Two of these, face to face, form the frame of an eight-channel pipette's liquid end; we can pay for one tool only. Heights are from the nozzle ends. The frame holds or guides:

- Eight cylinders at 9 mm pitch: 7.9 mm shanks up to 23, barrels to 52, staggered 3.75 mm either way and tapering from 11.5 to 10.9 mm.
- Under each row of barrels, a 3 x 68 mm silicone tube squeezed to 2.25 mm.
- Two 3 x 40 mm guide shafts from 53, 18 mm off centre.
- A 70 x 13.6 mm pushbar with 3 mm piston rods; its bush stops at 55.1 and 90.4.
- A 12 mm stem from 87, with slots 8.4 mm apart at 89.5 to 92.1.
- Covers sliding on rails 17.5 by 78.6 mm apart, and their 15 mm spring, standing at 100.
- Four ST2.2 x 9.5 mm tapping screws with 4.2 mm heads, which join the halves.

Loading tips pushes up with 8 x 6 = 48 N. Autoclaved at 121 °C; 6,000 a year.

With one tool, the half must fit itself when turned over. Each clearance hole therefore has a screw pilot opposite it, at the same height and distance from the centre line.

It is moulded in PP-GF30, which is stiff and withstands steam. Barrel, shaft and stem seats open toward the mating face, so the mould needs no slides. The face is 1.4 mm thick and the sides 1.6 mm.

The rails leave 8.75 mm for each half, but the barrels reach 9.5 mm from the middle. I make the half 8.6 mm deep and let its four barrels show through windows.

One rib, 3.1 mm thick, does two jobs: the barrels press against its underside, and the bush stops on its top. Slots in it pass the piston rods.

The halves touch only at the two lower screws. Elsewhere they stand 0.3 mm apart, so the upper screws clamp the stem. Keys reach 1.6 mm into its slots and carry the 48 N on about 18 mm², or 2.7 MPa.

Small ribs hold the silicone tube until the frame is closed.

The part in CadQuery (millimetres):

```python
"""Frame half. Two of these, face to face, hold cylinders, guide shafts and stem"""

from math import radians, tan
import cadquery as cq

WALL = 1.6
DRAFT = 1
LEAST_DRAFT = 0.6
PLAY = 0.1
PILOT = 1.75
CLEAR = 2.5
WELL = 4.7
BOSS = 4.8
LONG = 9.5
PITCH, STAGGER = 9, 3.75
CHANNELS = [((k - 3.5) * PITCH, STAGGER * (-1) ** k) for k in range(8)]
SHANK = 7.9
BARREL = 11.5
BARREL_Y = 23
BARREL_TOP = 52
STROKE = 19.7
BLOW_OUT = 2.6
FRAME_Y, FRAME_TOP, FRAME_NECK, FRAME_HIGH, FRAME_ROOM = 18.9, 94, 100, 8.6, 7.2
FRAME_WIDE, FRAME_NARROW = 39.2, 37.2
CUSHION = 3
CUSHION_LONG = 68
FRAME_FLOOR = 20.7
BUSH_LONG = 13
GUIDE, GUIDE_LONG, GUIDE_X, GUIDE_Y = 3, 40, 18, 53
LOW_RIB = 55.1
BAR_Y = LOW_RIB + BLOW_OUT
TOP_RIB = BAR_Y + BUSH_LONG + STROKE
FRAME_SCREWS, FRAME_SEAT, SLIT = [(38.2, 21.2), (10, 90.3)], 3, 0.15
STEM = 12
STEM_Y = 87
FLAT_Y, FLAT_LONG, FLATS = 89.5, 2.6, 8.4


def across(y):
    """The workplane square to the pipette's axis at y."""
    return cq.Workplane(cq.Plane((0, y, 0), (-1, 0, 0), (0, 1, 0)))


def pad(x0, x1, y0, y1, z0, z1, draft=DRAFT):
    """A rectangular pad or pocket that narrows from z0 to z1."""
    root = cq.Plane(((x0 + x1) / 2, (y0 + y1) / 2, z0), (1, 0, 0), (0, 0, z1 - z0))
    return cq.Workplane(root).rect(abs(x1 - x0), abs(y1 - y0)).extrude(abs(z1 - z0), taper=draft)


def posts(places, d, z0, z1, draft=DRAFT):
    """Round bosses or holes that narrow from z0 to z1."""
    high = abs(z1 - z0)
    tip = d / 2 - high * tan(radians(draft))
    return cq.Workplane().newObject(
        [cq.Solid.makeCone(d / 2, tip, high, cq.Vector(x, y, z0), cq.Vector(0, 0, z1 - z0)) for x, y in places]
    )


def frame_plan(inset):
    side = [
        (FRAME_WIDE - inset, FRAME_Y + inset * (FRAME_FLOOR - FRAME_Y) / WALL),
        (FRAME_WIDE - inset, LOW_RIB),
        (FRAME_NARROW - inset, LOW_RIB + 10),
        (FRAME_NARROW - inset, FRAME_TOP - inset),
    ]
    return side + [(-x, y) for x, y in side[::-1]]


def frame_notches():
    """The corners over the frame's two lower screws."""
    x, y = FRAME_SCREWS[0]
    return cq.Workplane().newObject(
        [
            pad(s * (x - 2.6), s * (x + 4), y - 4, y + 3, FRAME_HIGH, floor, 3).val()
            for s, floor in ((1, FRAME_SEAT), (-1, LONG - FRAME_SEAT))
        ]
    )


own = [(x, z) for x, z in CHANNELS if z > 0]
pilots = [(-x, y) for x, y in FRAME_SCREWS]

half = cq.Workplane().polyline(frame_plan(0)).close().extrude(FRAME_HIGH, taper=LEAST_DRAFT)
half = half.cut(cq.Workplane().polyline(frame_plan(WALL)).close().extrude(FRAME_ROOM, taper=LEAST_DRAFT))
half = half.union(pad(1 - FRAME_WIDE, FRAME_WIDE - 1, BARREL_TOP, LOW_RIB + 0.07, FRAME_ROOM, 0, LEAST_DRAFT))
half = half.union(pad(1 - FRAME_WIDE, FRAME_WIDE - 1, BARREL_TOP - 5, BARREL_TOP - 3.5, FRAME_ROOM, 0, LEAST_DRAFT))
for x in (-GUIDE_X, GUIDE_X):
    half = half.union(pad(x - 3, x + 3, TOP_RIB - 0.07, FRAME_TOP - 0.5, FRAME_ROOM, 0, LEAST_DRAFT))
half = half.union(pad(-8.5, 8.5, STEM_Y + PLAY, FRAME_TOP - 0.5, FRAME_ROOM, 0))
half = half.union(across(STEM_Y + 0.6).circle((STEM + 4.5) / 2).extrude(FRAME_NECK - STEM_Y - 0.6))

# the halves meet at the lower screws only, so that the upper ones clamp the stem
half = half.cut(cq.Workplane(origin=(0, 0, SLIT)).rect(3 * FRAME_NECK, 3 * FRAME_NECK).extrude(-FRAME_NECK))
half = half.union(posts([FRAME_SCREWS[0], pilots[0]], BOSS + 0.3, SLIT, LONG - FRAME_SEAT))
half = half.union(posts([FRAME_SCREWS[0], pilots[0]], BOSS, SLIT, 0))
half = half.cut(pad(WALL - FRAME_WIDE, 4 * PITCH, BARREL_Y - 0.3, BARREL_Y + 5, 0, FRAME_ROOM, LEAST_DRAFT))

# saddles for the barrels; the cushion holds them up against the rib
saddles = [
    cq.Solid.makeCone(
        (BARREL + PLAY) / 2,
        (BARREL - 0.4) / 2,
        BARREL_TOP - BARREL_Y - 1,
        cq.Vector(x, BARREL_Y, z),
        cq.Vector(0, 1, 0),
    )
    for x, z in CHANNELS
]
half = half.cut(cq.Workplane().newObject(saddles))
for x, z in own:
    half = half.cut(pad(x - 4.6, x + 4.6, BARREL_Y - 0.3, BARREL_TOP, FRAME_ROOM, FRAME_HIGH + 1, LEAST_DRAFT))
    half = half.cut(pad(x - 5.7, x + 5.7, BARREL_TOP - 6, BARREL_TOP - 2.5, 0, z + 1))
    half = half.cut(pad(x - 1.9, x + 1.9, BARREL_TOP - 1, LOW_RIB + 1, 0, z + 1.9))
    # the cushion is pressed in behind these, between two end stops
    half = half.union(pad(-x - 2.5, 2.5 - x, BARREL_Y + 0.4, BARREL_Y + 1.5, FRAME_ROOM, FRAME_ROOM - CUSHION))
for s in (-1, 1):
    half = half.union(
        pad(
            s * CUSHION_LONG / 2,
            s * (CUSHION_LONG / 2 + 2.8),
            FRAME_FLOOR - 0.5,
            BARREL_Y - 0.5,
            FRAME_ROOM,
            FRAME_SEAT - 1,
        )
    )
for y0, y1, d, row in (
    (FRAME_Y - 1, BARREL_Y + 1, SHANK + PLAY, [x for x, _ in CHANNELS]),
    (STEM_Y - 1, FRAME_NECK, STEM, [0]),
    (GUIDE_Y - PLAY, GUIDE_Y + GUIDE_LONG + PLAY, GUIDE, [-GUIDE_X, GUIDE_X]),
):
    half = half.cut(across(y0).pushPoints([(x, 0) for x in row]).circle(d / 2).extrude(y1 - y0))
for s in (-1, 1):  # keys for the stem's slots
    half = half.union(
        pad(
            s * (FLATS / 2 + PLAY),
            s * (STEM / 2 + 1),
            FLAT_Y + PLAY,
            FLAT_Y + FLAT_LONG,
            FRAME_ROOM,
            SLIT,
            LEAST_DRAFT,
        )
    )
half = half.union(posts([FRAME_SCREWS[1]], WELL + 2.2, FRAME_ROOM, SLIT))
half = half.union(posts([pilots[1]], BOSS + 0.6, FRAME_ROOM, SLIT))
half = half.cut(posts(FRAME_SCREWS[1:], WELL, FRAME_HIGH, FRAME_SEAT))
half = half.cut(frame_notches())
half = half.cut(cq.Workplane().pushPoints(FRAME_SCREWS).circle(CLEAR / 2).extrude(FRAME_HIGH))
half = half.cut(posts(pilots, PILOT + 0.1, 0, FRAME_HIGH, LEAST_DRAFT))

result = half
```
